- The fixed foot of a palletizing arm. It houses the first joint's drive and the arm's sockets. 40 a year.
- Datum: joint axis, z = 0 at the foot.
- Below: steel plate with four M12 threads on a 262 mm circle, at 45°, and 10 mm pins at y = ±122, of which the one at -122 is a diamond pin. Cables enter through its middle.
- Drive: 190 mm flange seated at z = 189 on a 157 mm pilot, twelve M8 on a 174 mm circle, and a 6 mm dowel on the same circle toward +x. It goes in from above. Its 154 mm body hangs to z = 46.
- Lip seal: 200 mm outside, z = 248 to 260.
- A turning skirt, 110 mm inside radius, begins at z = 180.
- Toward -y: a size 10B socket, two M16 x 1.5 ports, one M8 x 1.
- The drive's plugs must be reachable from +x.
- Loads: 1534 N m tilting, 1030 N m about the axis.
- IP67.

This is a hollow body with a box on its side, so I cast it. At 40 a year that means sand with cores, in A356 heat treated to T6. Seats, neck, faces, pockets and holes are then machined.

The neck has a radius of 108 mm, which leaves 2 mm to the turning skirt. Its wall is 12.5 mm beside the drive's flange and 8 mm round the seal. The drive seat is 18 mm thick.

The foot is 28 mm thick and 286 mm across. If one bolt took all the tilt, it would see 1534 / 0.274 = 5.6 kN, well within an M12. Four milled pockets, with their backs 118 mm from the axis, make room for washers and heads.

The connector box has 10 mm walls, 12 mm at the front where the sockets screw in, and draft toward that face. The corners of the two bolt pockets beside it cut into its side walls and leave about 5.7 mm there. The 10B socket's four M4 threads run right through the front wall. Along dry screws water can creep in, and the box misses IP67, so I have these screws put in with liquid thread sealant. Whoever takes the socket off cleans the threads and seals them afresh. On +x a flat face with a 66 x 40 mm window gives access to the plugs. Below, a 158 mm opening with a recess round it takes a closing plate.

CAD program (CadQuery, mm):

```python
"""Arm base."""

import math
import cadquery as cq

PITCH = {4: 0.7, 8: 1.25}
CORE = {4: 3.3, 8: 6.8}
CLEAR = {12: 13.5}
PIN_PLAY = 0.03
LEAD = 0.5  # lead-in chamfer
J1_SEAM = 179
SEAM = 1  # gap between two links
NECK = 82  # the base reaches this far up into the shoulder
MARK_D, MARK_DEPTH, MARK_OFF, MARK_AT = 2, 1.5, 10, 135  # a zero mark on each side of every seam

# The joint drive that the base holds
FLANGE_D = 190
PILOT_D = 157
LENGTHS = (37, 16)  # of the reducer: output bearing, flange
SEAT_SCREWS = (8, 12, 174)  # thread, count, pitch circle
DOWEL = 6
SEAL = (170, 200, 12)  # bore, outside, width
SENSOR_T = 20
SEAT_T = 18
MOUTH_D = FLANGE_D + 1
Z_SEAT = SEAM - SENSOR_T - sum(LENGTHS)  # from the mouth of the base

DOWEL_L = {6: 16, 10: 24}
BASE_OUTLINE = ((143, 28), (136, 44), (125, 64), (117, 88), (114, 118), (115, 145), (118, 165), (121, J1_SEAM))  # radius, height
BASE_NECK_R, BASE_ROOM_R, BASE_BOLT_PCD, BASE_DOWEL_Y, POCKET_W, POCKET_R, POCKET_BACK = 108, 100, 262, 122, 36, 5.5, 118
BOX_FRONT, BOX_W, BOX_TOP_W, BOX_Z, BOX_WALL, BOX_LUG_X = 146, 150, 132, (8, 124), 10, 44  # connector box
PLUG_Z, PLUG_HOLE, PLUG_SCREWS = 47, (66, 35), (83, 32)  # cut-out and screws of a size 10B panel housing
PORTS, PORT_Z, SMALL_PORT = (-38, 0, 38), 94, 8  # the left one is small
HATCH_X, HATCH_W, HATCH_H, HATCH_WINDOW, HATCH_SCREWS, HATCH_PAD = 101, 108, 82, (80, 40), ((45, 18), (43, 68)), 13
FLOOR_D = 190
FLOOR_PCD = 174
FLOOR_OPENING = 158
FLOOR_RECESS = 7
FLOOR_LIP = 17
BASE_EARTH, EARTH_TAB = (33, 44), 14  # the base's earth screw, beside the window under the hatch

TOP = J1_SEAM + NECK
BASE_FOOT_T = BASE_OUTLINE[0][1]
HATCH_SPOTS = [(side * y, z) for y, z in HATCH_SCREWS for side in (1, -1)]
HATCH_MIDDLE = HATCH_H / 2 + 3
BASE_WINDOW = (HATCH_WINDOW[0] - EARTH_TAB, HATCH_WINDOW[1])


def broken(profile):
    """The points (radius, z) of a half section, in which a third number is the chamfer at that corner."""
    points = []
    for k, p in enumerate(profile):
        here = cq.Vector(*p[:2])
        ways = [(cq.Vector(*q[:2]) - here).normalized() for q in (profile[k - 1], profile[(k + 1) % len(profile)])]
        points += [(here + way * p[2]).toTuple()[:2] for way in ways] if len(p) > 2 else [p]
    return points


def turned(profile):
    return cq.Workplane("XZ").polyline(broken(profile)).close().revolve(360, (0, 0, 0), (0, 1, 0))


def block(x0, x1, y0, y1, z0, z1):
    return cq.Workplane("XY").box(x1 - x0, y1 - y0, z1 - z0, centered=False).translate((x0, y0, z0))


def seat_profile():
    """What is machined out of a link for a drive: seal seat, mouth, reducer seat and pilot bore."""
    _, seal_d, seal_w = SEAL
    end = Z_SEAT - SEAT_T - 1
    return [(0, 1), (seal_d / 2 + LEAD, 1), (seal_d / 2 + LEAD, 0), (seal_d / 2, -LEAD), (seal_d / 2, -1 - seal_w), (MOUTH_D / 2, -1 - seal_w),
            (MOUTH_D / 2, Z_SEAT), (PILOT_D / 2, Z_SEAT, LEAD), (PILOT_D / 2, end), (0, end)]


def base_body():
    """Foot, waist and neck."""
    return (
        cq.Workplane("XZ")
        .moveTo(*BASE_OUTLINE[0])
        .spline(BASE_OUTLINE[1:], includeCurrent=True)
        .lineTo(BASE_NECK_R, J1_SEAM)
        .lineTo(BASE_NECK_R, TOP)
        .lineTo(0, TOP)
        .lineTo(0, 0)
        .lineTo(BASE_OUTLINE[0][0], 0)
        .close()
        .revolve(360, (0, 0, 0), (0, 1, 0))
        .rotate((0, 0, 0), (0, 0, 1), 90)
    )


def connector_box(wall=0.0, front=BOX_FRONT):
    """Drafted toward its front face."""
    sections = []
    for y, grow in ((front - 1.2 * wall, -wall), (60, 3 - wall)):
        low, high = BOX_W / 2 + grow, BOX_TOP_W / 2 + grow
        z0, z1 = BOX_Z[0] - grow, BOX_Z[1] + grow
        section = (
            cq.Sketch()
            .polygon([(low, z0), (high, z1), (-high, z1), (-low, z0), (low, z0)])
            .vertices()
            .fillet(12 - wall / 2)
        )
        sections.append(section.moved(cq.Location((0, 0, y))))
    return cq.Workplane("XZ").placeSketch(*sections).loft(ruled=True)


def box_lugs(front=BOX_FRONT):
    """Two on its roof, and a datum block on the foot at each side of it."""
    inner = BOX_W / 2 - 6
    ends = [
        cq.Wire.makePolygon(
            [cq.Vector(inner, -y, 0), cq.Vector(BOX_W / 2 + out, -y, 0), cq.Vector(BOX_W / 2 + out, -y, up), cq.Vector(inner, -y, up)],
            close=True,
        )
        for y, out, up in ((front - 6, 10, BASE_FOOT_T + 4), (front - 40, 11, BASE_FOOT_T + 5))
    ]
    datum = cq.Workplane(obj=cq.Solid.makeLoft(ends, True))
    cones = [
        cq.Workplane(obj=cq.Solid.makeCone(8, 10, 50, cq.Vector(x, 3 - front, BOX_Z[1] - 3), cq.Vector(0, 1, 0)))
        for x in (BOX_LUG_X, -BOX_LUG_X)
    ]
    return [datum, datum.mirror("YZ"), *cones]


def base_room():
    lip = FLOOR_OPENING / 2
    under_seat = TOP + Z_SEAT - SEAT_T
    room = turned([(0, -1), (lip, -1), (lip, FLOOR_LIP), (BASE_ROOM_R + 6, FLOOR_LIP + 2, 6), (BASE_ROOM_R + 6, 60),
                   (BASE_ROOM_R, 100), (BASE_ROOM_R, under_seat, 6), (0, under_seat)])
    return (
        room
        .union(connector_box(BOX_WALL).intersect(block(-100, 100, -200, -80, FLOOR_LIP + 4, 200)))
        .cut(block(HATCH_X - HATCH_PAD, 150, -100, 100, 0, HATCH_H + 6))
    )


base = base_body().union(connector_box())
for lug in box_lugs():
    base = base.union(lug)
base = base.cut(base_room())

# Recess for the floor plate, and the drive's seat
base = base.cut(cq.Workplane("XY", origin=(0, 0, -1)).circle(FLOOR_D / 2 + 1).extrude(FLOOR_RECESS + 1))
base = base.cut(turned(seat_profile()).translate((0, 0, TOP)))

# Pockets over the foot bolts
pocket = (
    cq.Workplane("YZ", origin=(POCKET_BACK, 0, BASE_FOOT_T + 50))
    .rect(POCKET_W, 100)
    .extrude(40)
    .edges("|X")
    .fillet(POCKET_R)
)
for a in range(45, 360, 90):
    base = base.cut(pocket.rotate((0, 0, 0), (0, 0, 1), a))

# Hatch and the window under it
hatch = (
    cq.Workplane("YZ", origin=(HATCH_X, 0, HATCH_H / 2 - 10))
    .rect(HATCH_W + 1, HATCH_H + 21)
    .extrude(60)
    .edges("|X")
    .fillet(9.5)
)
window = (
    cq.Workplane("YZ", origin=(HATCH_X - HATCH_PAD - 1, -EARTH_TAB / 2, HATCH_MIDDLE))
    .rect(*BASE_WINDOW)
    .extrude(HATCH_PAD + 2)
    .edges("|X")
    .fillet(8)
)
base = base.cut(hatch).cut(window)

# Cut-out for the panel housing
plug = (
    cq.Workplane("XZ", origin=(0, 1.2 * BOX_WALL + 1 - BOX_FRONT, PLUG_Z))
    .rect(*PLUG_HOLE)
    .extrude(1.2 * BOX_WALL + 2)
    .edges("|Y")
    .fillet(POCKET_R)
)
base = base.cut(plug)

# From below: foot bolts, dowels, the floor plate's screws
underside = cq.Workplane(cq.Plane((0, 0, 0), (1, 0, 0), (0, 0, -1)))
floor = cq.Workplane(cq.Plane((0, 0, FLOOR_RECESS), (1, 0, 0), (0, 0, -1)))
base = (
    base
    .copyWorkplane(underside)
    .polarArray(BASE_BOLT_PCD / 2, 45, 360, 4)
    .hole(CLEAR[12], BASE_FOOT_T + 1)
    .copyWorkplane(underside)
    .pushPoints([(0, BASE_DOWEL_Y), (0, -BASE_DOWEL_Y)])
    .hole(10 + PIN_PLAY, DOWEL_L[10] / 2 + 2)
    .copyWorkplane(floor)
    .polarArray(FLOOR_PCD / 2, 30, 360, 6)
    .cboreHole(CORE[4], 4, 7, 7 + 3 * PITCH[4])
)

# The reducer's screws and dowel
m, count, pcd = SEAT_SCREWS
seat = cq.Workplane("XY", origin=(0, 0, TOP + Z_SEAT))
seat_depth = SEAT_T + 2 * PITCH[m] + 0.5
base = (
    base
    .copyWorkplane(seat)
    .polarArray(pcd / 2, 180 / count, 360, count)
    .cboreHole(CORE[m], m, seat_depth, seat_depth + 3 * PITCH[m])
    .copyWorkplane(seat)
    .pushPoints([(pcd / 2, 0)])
    .hole(DOWEL, DOWEL_L[DOWEL] / 2 + 1)
)

# All run right through the wall: the socket's M4 screws go in with thread sealant, to keep IP67
box_face = cq.Workplane("XZ", origin=(0, -BOX_FRONT, 0))
through = 1.2 * BOX_WALL + 0.5
base = (
    base
    .copyWorkplane(cq.Workplane("XZ", origin=(0, -BOX_FRONT, PLUG_Z)))
    .rarray(*PLUG_SCREWS, 2, 2)
    .hole(4, through)
    .copyWorkplane(box_face)
    .pushPoints([(x, PORT_Z) for x in PORTS[1:]])
    .hole(16, through)
    .copyWorkplane(box_face)
    .pushPoints([(PORTS[0], PORT_Z)])
    .hole(SMALL_PORT, through)
)

# The hatch's screws and the earth screw
base = (
    base
    .copyWorkplane(cq.Workplane("YZ", origin=(HATCH_X, 0, 0)))
    .pushPoints([*HATCH_SPOTS, BASE_EARTH])
    .cboreHole(CORE[4], 4, 8.5, 8.5 + 3 * PITCH[4])
)

# Zero mark
mark_r = BASE_OUTLINE[-1][0]
mark_x, mark_y = math.cos(math.radians(MARK_AT)), math.sin(math.radians(MARK_AT))
mark = cq.Plane((mark_r * mark_x, mark_r * mark_y, J1_SEAM - MARK_OFF), (0, 0, 1), (mark_x, mark_y, 0))
base = base.copyWorkplane(cq.Workplane(mark)).pushPoints([(0, 0)]).hole(MARK_D, 2 + MARK_DEPTH)

result = base
```
